- Job: carry a moulded wheel on a fixed pin and drive the next wheel of a servo's gear train.
- Datum: the pin's axis, with Z = 0 at the moulded wheel's underside.
- Pin: hardened steel, 0.77 mm across.
- Moulded wheel: acetal, from Z 0 to 0.8. It must be fixed to this part.
- Driven wheel: steel, 21 teeth, module 0.3, 25°, profile shift −0.4, 6.7 mm over the tips, from Z 1.1 to 1.6; axis 4.2 mm away. Ratio 7:21.
- Another gear turns on the same pin from Z 1.9, at a different speed.
- Below: a round pad of the plastic case, 1.5 mm across, on which this part bears at Z 0.
- Torque 5.7 N mm at stall; up to 10,500 rpm in grease.
- Holes this small cannot be ground or reamed after hardening.
- Quantity: 50,000 a year.

At 10,500 rpm on a hardened pin, wear of the bore decides the material: case-hardened 16MnCr5. The bore is 0.8 mm, for 0.03 mm of play. It cannot be corrected after hardening, so it is gauged.

Seven teeth of module 0.3 are hobbed right through the lower end, because a hob needs to run out past the teeth. A profile shift of 0.4 avoids undercut and leaves about 0.4 mm of steel between bore and roots.

The lowest 0.8 mm is reduced to 2.2 mm across. These shortened teeth key into the acetal wheel, and the full teeth above, 2.86 mm across, form its shoulder.

The top ends in a plain 1.5 mm face, 0.1 mm high. The next gear bears on this and not on tooth ends. At 1.85 mm overall, the part leaves 0.05 mm of end play.

The part in build123d (millimetres):

```python
"""First pinion."""

from collections import namedtuple
from math import acos, cos, pi, radians, sin, tan
from build123d import *

HEIGHT = 24
FLOAT = 0.15
LEAD_IN = 0.15
Gear = namedtuple("Gear", "module teeth shift tip_d backlash dedendum", defaults=(1.25,))
PRESSURE_ANGLE = 25
SMALL_PINION, LAST_PINION = Gear(0.3, 7, 0.4, 2.86, 0.005), Gear(0.3, 8, 0.4, 3.18, 0.005)
PINIONS = {1: SMALL_PINION, 2: SMALL_PINION, 3: SMALL_PINION, 4: LAST_PINION}
FACE, OUTPUT_FACE = {1: 0.8, 2: 0.5, 3: 0.7, 4: 1.1}, 2
STUB_D = {SMALL_PINION: 2.2, LAST_PINION: 2.5}  # the pinion's teeth, turned down where they key into the wheel
THRUST_D, THRUST_H = 1.5, 0.1  # the round end on which a pinion bears
WHEEL_GAP = 0.3
END_PLAY = 0.05
SHORT_PIN_BORE, LONG_PIN_BORE = 0.8, 1  # this part has the 0.8 bore; pinions 2 and 4 turn on a thicker pin
PINION_BORE = {1: SHORT_PIN_BORE, 2: LONG_PIN_BORE, 3: SHORT_PIN_BORE, 4: LONG_PIN_BORE}


def root_d(gear):
    return gear.module * (gear.teeth + 2 * (gear.shift - gear.dedendum))


PAD_H = 0.1
BEARING_LIP = 0.6
CEILING = HEIGHT - BEARING_LIP
BEARING_W = 2
BEARING_Z = CEILING - BEARING_W
HUB_H = 0.2
OUTPUT_WHEEL_Z = BEARING_Z - HUB_H - OUTPUT_FACE
LEVEL = {n: OUTPUT_WHEEL_Z - sum(FACE[k] + WHEEL_GAP for k in FACE if k >= n) for n in FACE}
SOCKET_Z = {1: OUTPUT_WHEEL_Z, 2: BEARING_Z - PAD_H}  # upper stops of the gears on the servo's two pins; they set the length of pinions 3 and 4 only
PINION_TOP = {**{n: LEVEL[n + 2] - END_PLAY for n in SOCKET_Z}, **{n + 2: z - FLOAT + END_PLAY for n, z in SOCKET_Z.items()}}
PINION_L = {n: PINION_TOP[n] - LEVEL[n] for n in FACE}


def polar(r, angle):
    return r * cos(angle), r * sin(angle)


def half_tooth(gear, r):
    """Half the angle that an involute tooth takes up at radius r."""
    pressure = radians(PRESSURE_ANGLE)
    pitch_r = gear.module * gear.teeth / 2
    thickness = gear.module * (pi / 2 + 2 * gear.shift * tan(pressure)) - gear.backlash
    roll = acos(min(1, pitch_r * cos(pressure) / r))
    return thickness / (2 * pitch_r) + tan(pressure) - pressure - tan(roll) + roll


def flank_radii(gear, inner_d=None):
    """Where a flank is plotted: from the root, closely along the involute, to the tip."""
    low, high = (inner_d or root_d(gear)) / 2, gear.tip_d / 2
    start = max(low, gear.module * gear.teeth / 2 * cos(radians(PRESSURE_ANGLE)))
    return [low] * (start > low) + [start + (high - start) * (k / 5) ** 1.5 for k in range(6)]


def gear_outline(gear, inner_d=None):
    """The section of a spur gear, with a tooth on +X."""
    radii, step = flank_radii(gear, inner_d), 2 * pi / gear.teeth
    low, high = radii[0], radii[-1]
    with BuildSketch() as section:
        with BuildLine():
            for k in range(gear.teeth):
                rising = [polar(r, k * step - half_tooth(gear, r)) for r in radii]
                falling = [polar(r, k * step + half_tooth(gear, r)) for r in reversed(radii)]
                Spline(rising)
                ThreePointArc(rising[-1], polar(high, k * step), falling[0])
                Spline(falling)
                ThreePointArc(falling[-1], polar(low, (k + 0.5) * step), polar(low, (k + 1) * step - half_tooth(gear, low)))
        make_face()
    return section.sketch


def pinion_profile(n):
    """Outside of the turned blank, as (diameter, z): lead-in, stub, teeth and thrust end."""
    stub, tip, teeth_end = STUB_D[PINIONS[n]], PINIONS[n].tip_d, PINION_L[n] - THRUST_H
    return [(THRUST_D, 0), (stub, LEAD_IN), (stub, FACE[n]), (tip, FACE[n]), (tip, teeth_end), (THRUST_D, teeth_end), (THRUST_D, PINION_L[n])]


def turned(profile):
    """Half section of a solid of revolution, from (diameter, z) along its outside."""
    with BuildSketch(Plane.XZ) as half:
        Polygon((0, profile[0][1]), *[(d / 2, z) for d, z in profile], (0, profile[-1][1]), align=None)
    return half.sketch


n = 1

with BuildPart() as part:
    with BuildSketch():
        add(gear_outline(PINIONS[n]._replace(tip_d=PINIONS[n].tip_d + 0.01)))
        Circle(PINION_BORE[n] / 2, mode=Mode.SUBTRACT)
    extrude(amount=PINION_L[n], both=True)
    revolve(turned(pinion_profile(n)), Axis.Z, mode=Mode.INTERSECT)

result = part.part
```
